- Purpose: an upturned fin on the starboard wing end of a tailless survey aircraft. It keeps the nose pointing into the airflow.
- Wing end: chord 96 mm, 11% thick, closed by two skins 0.5 mm thick. The first 8 mm inside is free of structure ahead of 67% of the chord.
- A control surface starts at 75% of the chord and moves right up to the wing end. Nothing may enter its space.
- Side area: at least 30 cm², set as far aft as practical.
- Room: 40 mm outboard of the wing end.
- Air load: about 2 N sideways at 100 km/h. Hire crews will also knock it.
- Must be light, smooth outside and visible in a crop.
- Quantity: 150 a year.

A hollow, curved fin with a plug on its end would need a costly mould, so I print it in PA12 and paint it orange. The wall is about 0.8 mm. The hollow is open through the plug, so loose powder can be emptied out.

The root continues the wing's section, turns up through a 17 mm radius and then stands 6° off square to the wing. That keeps it within the width limit. The chord shrinks from 79 mm above the bend to 46 mm at the top, which gives about 42 cm² of side area. The leading edge sweeps back strongly to carry that area aft.

The plug reaches 8 mm into the wing, from 6% to 66% of the chord, so it stays clear of the control surface. It sits 0.19 mm inside the skins for glue, with about 58 x 8 mm of bond on each. The last 4 mm of the tip is solid, for knocks.

CAD program (FreeCAD, mm):

```python
"""Starboard winglet, in the aircraft's axes, before the wing panel is tilted up 1° about its seam.

x runs from the centre line toward the port tip, y aft from the nose, z up from the parting plane, in which the wing's two skins meet.
The winglet is drawn to port and mirrored, so the starboard wing end lies at x = -568.
"""

import math
import FreeCAD as App
import Part
from FreeCAD import Vector

ROOT_X, TIP_X = 158, 568  # panel seam; start of the winglet
ROOT_LE = 156.5
LE_SWEEP = 28
TE_SWEEP = 16
TE_CURVE = [(0, 430), (20, 415), (40, 402), (60, 392), (100, 378), (140, 368), (165, 364), (185, 363.5), (205, 367), (230, 374)]
THICKNESS, BLUNTNESS, CAMBER, REFLEX_AT = 0.11, 0.35, 0.38, 0.9  # reflexed wing section
SKIN = 0.5
GLUE_LINE = 0.1
RIM_GAP = 0.08
BOND = SKIN + 0.19  # depth under the outside at which frames and fittings are bonded
WALL = 0.8  # printed shells
WINGLET_RUN, WINGLET_R, WINGLET_CANT, WINGLET_LEG = 10, 17, 84, 48
WINGLET_ROWS = [  # distance along the winglet, leading edge, trailing edge, share of the wing's thickness
    (9, 379.3, 473.4, 1), (17, 384.5, 476, 0.95), (26, 393.5, 479.5, 0.9), (36, 406, 484, 0.85), (59, 434, 496.5, 0.75), (83, 464, 510, 0.65)]
SPIGOT = 8


def tan(degrees):
    return math.tan(math.radians(degrees))


def steps(a, b, count):
    return [a + (b - a) * k / count for k in range(count + 1)]


def ease(t):
    t = min(max(t, 0), 1)
    return t * t * (3 - 2 * t)


def faired(points):
    """The curve of a batten through the points, as a function."""
    xs, ys = zip(*points)
    h, bend = [b - a for a, b in zip(xs, xs[1:])], [0.0] * len(xs)
    for _ in range(50):
        for i in range(1, len(h)):
            kink = (ys[i + 1] - ys[i]) / h[i] - (ys[i] - ys[i - 1]) / h[i - 1]
            bend[i] = (6 * kink - h[i - 1] * bend[i - 1] - h[i] * bend[i + 1]) / (2 * (h[i - 1] + h[i]))

    def at(x):
        i = min(max(sum(knot <= x for knot in xs) - 1, 0), len(h) - 1)
        b = (x - xs[i]) / h[i]
        a = 1 - b
        return a * ys[i] + b * ys[i + 1] + ((a**3 - a) * bend[i] + (b**3 - b) * bend[i + 1]) * h[i] ** 2 / 6

    return at


te_curve = faired([*TE_CURVE, *[(TE_CURVE[-1][0] + run, TE_CURVE[-1][1] + run * tan(TE_SWEEP)) for run in range(30, 420, 30)]])


def wing_le(x):
    return ROOT_LE + (x - ROOT_X) * tan(LE_SWEEP)


def trailing(x):
    return te_curve(x)


def foil_squared(s, chord):
    """Square of the wing's half thickness at the share s of its chord; negative ahead of it."""
    rest = 1 - min(max(s, 0), 1)
    return s * (1.3 * THICKNESS * chord * rest * (1 + BLUNTNESS * rest**6)) ** 2


def foil_bias(s):
    """The share by which camber raises the upper skin and flattens the lower."""
    return CAMBER * math.tanh(3 * math.sqrt(s)) * (1 - (s / REFLEX_AT) ** 4)


def height(x, y, side):
    """Distance of the outside from the parting plane."""
    le, te = wing_le(x), trailing(x)
    s = min(max((y - le) / (te - le), 0), 1)
    return RIM_GAP + math.sqrt(foil_squared(s, te - le)) * (1 + side * foil_bias(s)) + SKIN * s * s


def normal(x, y, side, e=1e-4):
    rise_x, rise_y = height(x + e, y, side) - height(x - e, y, side), height(x, y + e, side) - height(x, y - e, side)
    return Vector(-rise_x, -rise_y, side * 2 * e).normalize()


def level(x, y, side, inset):
    """z of the face that lies inset under the outside."""
    return side * (height(x, y, side) - inset / abs(normal(x, y, side).z))


def curve(points):
    spline = Part.BSplineCurve()
    spline.interpolate(Points=points, Parameters=[float(k) for k in range(len(points))])
    return spline.toShape()


def band(first, second):
    """The flat outline between two curves."""
    return Part.Wire([curve(first), Part.makeLine(first[-1], second[-1]), curve(second[::-1]), Part.makeLine(second[0], first[0])])


def chord_shares(count):
    """Stations from leading to trailing edge, closest round the nose."""
    return [(1 - math.cos(t)) / (1 - math.cos(0.85 * math.pi)) for t in steps(0, 0.85 * math.pi, count)]


def wing_section(x, y0, y1, inset):
    """The wing's section at x between y0 and y1, inset under the outside."""
    return band(*[[Vector(x, y, level(x, y, side, inset)) for y in steps(y0, y1, 8)] for side in (1, -1)])


def at_chord(x, share):
    return wing_le(x) + share * (trailing(x) - wing_le(x))


def winglet_section(run, inset=0.0):
    rows = [(0, wing_le(TIP_X), trailing(TIP_X), 1), *WINGLET_ROWS]
    le, te, share = (faired([(row[0], row[k]) for row in rows])(run) for k in (1, 2, 3))
    turn = min(max(run - WINGLET_RUN, 0) / WINGLET_R, math.radians(WINGLET_CANT))
    along, up = Vector(math.cos(turn), 0, math.sin(turn)), Vector(-math.sin(turn), 0, math.cos(turn))
    origin = Vector(TIP_X + WINGLET_RUN, 0, WINGLET_R) - up * WINGLET_R + along * (run - WINGLET_RUN - turn * WINGLET_R)

    def point(s, side):
        half = share * math.sqrt(foil_squared(s, te - le)) * (1 + side * foil_bias(s) * (1 - ease(run / 40)))
        return origin + Vector(0, le + s * (te - le), 0) + up * (side * (half + RIM_GAP * min(50 * s, 1) + SKIN * s * s - inset))

    if inset:
        return band(*[[point(s, side) for s in steps(0.05 + run / 2000, 0.86 - run / 400, 8)] for side in (1, -1)])
    outline = [point(s, 1) for s in chord_shares(16)[:0:-1]] + [point(s, -1) for s in chord_shares(16)]
    return Part.Wire([curve(outline), Part.makeLine(outline[-1], outline[0])])


def smooth_loft(sections):
    return Part.makeLoft(sections, True, False, False, 8)


def winglet():
    whole = WINGLET_RUN + WINGLET_R * math.radians(WINGLET_CANT) + WINGLET_LEG
    plug = lambda x, first, last, inset: wing_section(x, at_chord(x, first), at_chord(x, last), inset)
    tip = smooth_loft([winglet_section(run) for run in steps(GLUE_LINE, whole, 18)])
    tip = tip.fuse(Part.makeLoft([plug(x, 0.06, 0.66, BOND) for x in (TIP_X - SPIGOT, TIP_X + 1.5)], True, True))
    tip = tip.cut(smooth_loft([winglet_section(run, WALL + 0.03) for run in steps(2.5, whole - 4, 15)]))
    return tip.cut(Part.makeLoft([plug(x, 0.11, 0.6, BOND + WALL + 0.1) for x in (TIP_X - SPIGOT - 1, TIP_X + 4)], True, True))


result = winglet().mirror(Vector(0, 0, 0), Vector(1, 0, 0))
Part.show(result)
```
